- Two of these plates, one at each side, join a robot arm's shoulder to the lift's nut block, through a slot in the mast's cover.
- Datum: the lift screw's axis at the nut block's mid-height; u toward the arm, z up.
- Nut block: flank 21.5 from the middle plane, z = ±45. M6 threads at u = ±16.5, z = 7 and -34; 6 mm dowels at u = 18.5, z = ±21.
- Shoulder housing: flank in the same plane. M6 threads at (63, -21), (63, -5), (45, -37), (45, -21); 6 mm dowels at (63, -37), (45, -5).
- A cover fixes with M4 at u = 45 and 63, z = 11; a cable duct with M3 at the same u, z = 37.
- The slot's edge is 27.5 from the middle plane. Nylon bristles rub on the plate all day.
- The carriage begins at u = -25; keep above z = -47.
- Load: 50 N·m at the housing's fixings, shared by the pair. The arm's axis must stand upright.
- Damp air. 60 a year.

The slot leaves 6 mm for the plate's thickness. I take 4.76 mm stainless 304, cut by laser: it passes with 1.2 to spare, doesn't rust where bristles wear the paint, and is thick enough to tap M3 and M4 directly.

The plate is 95.5 x 90. Its full height stands against the arm's moment. Each plate takes 25 N·m, about 5 MPa with the holes deducted, so stiffness and position matter more than strength.

Screws in 6.6 mm clearance holes would let the arm sag by their play. Two dowels at each end fix the angle instead. At the arm they are 36.7 apart, so each bears 25/0.0367 = 680 N, or 24 MPa on the plate's edge.

The laser can't hold that fit, so all four dowel holes are reamed to 6.02 on the mill in one set-up. That ties the shoulder's angle to the nut block.

CAD program (OpenSCAD, mm):

```openscad
// Cheek. One of the two plates that reach through the slot; its dowels set the shoulder's axis upright and bear the arm's moment.
//
// Drawn in the robot's coordinates: the brief's (u, z) lies at y = 823 - u and 1367 + z here; the thickness runs along x from 0.

$fn = 96;

SIDES = [1, -1];
CLEARANCE_6 = 6.6;
SLIP = 0.02;
PLATE_5 = 4.76;
CORE = 80;
CORE_Y = 926;
CORE_FRONT = CORE_Y - CORE / 2;
SCREW_Y = 823;
DOWEL_D = 6;
CARRIAGE_Z = 1367;
CARRIAGE_T = 10;
BLOCK_H = 28;
CARRIAGE_BACK = CORE_FRONT - BLOCK_H;
CARRIAGE_FRONT = CARRIAGE_BACK - CARRIAGE_T;
NECK_H = 90;
NECK_Z0 = CARRIAGE_Z - NECK_H / 2;
NECK_Z1 = CARRIAGE_Z + NECK_H / 2;
CHEEK_NUT_HOLES = [for (i = SIDES, z = [7, -34]) [SCREW_Y + 16.5 * i, CARRIAGE_Z + z]];
CHEEK_NUT_DOWELS = [for (level = SIDES) [SCREW_Y - 18.5, CARRIAGE_Z + 21 * level]];
CHEEK_YS = [760, 778];
CHEEK_ZS = [1330, 1346, 1362];
CHEEK_ARM_DOWELS = [[CHEEK_YS[0], CHEEK_ZS[0]], [CHEEK_YS[1], CHEEK_ZS[2]]];  // at opposite corners of the pattern
CHEEK_ARM_HOLES = [
    for (y = CHEEK_YS, z = CHEEK_ZS)
        if ([y, z] != CHEEK_ARM_DOWELS[0] && [y, z] != CHEEK_ARM_DOWELS[1]) [y, z]
];
CHEEK_COLLAR_HOLES = [for (y = CHEEK_YS) [y, 1378]];
CHEEK_DUCT_HOLES = [for (y = CHEEK_YS) [y, NECK_Z1 - 8]];
SHOULDER_Y = 710;

// Plain holes at these (y, z).
module drill(holes, diameter) {
    for (hole = holes)
        translate(hole) circle(d = diameter);
}

module oblong(x0, x1, y0, y1, radius) {
    offset(r = radius) offset(delta = -radius)
        translate([x0, y0]) square([x1 - x0, y1 - y0]);
}

// The profile's x runs along y, its y along z.
rotate([90, 0, 90])
    linear_extrude(PLATE_5)
        difference() {
            oblong(SHOULDER_Y + 42, CARRIAGE_FRONT - 0.5, NECK_Z0, NECK_Z1, 3);
            drill(concat(CHEEK_NUT_HOLES, CHEEK_ARM_HOLES), CLEARANCE_6);
            drill(concat(CHEEK_NUT_DOWELS, CHEEK_ARM_DOWELS), DOWEL_D + SLIP);
            drill(CHEEK_COLLAR_HOLES, 4);
            drill(CHEEK_DUCT_HOLES, 3);
        }
```
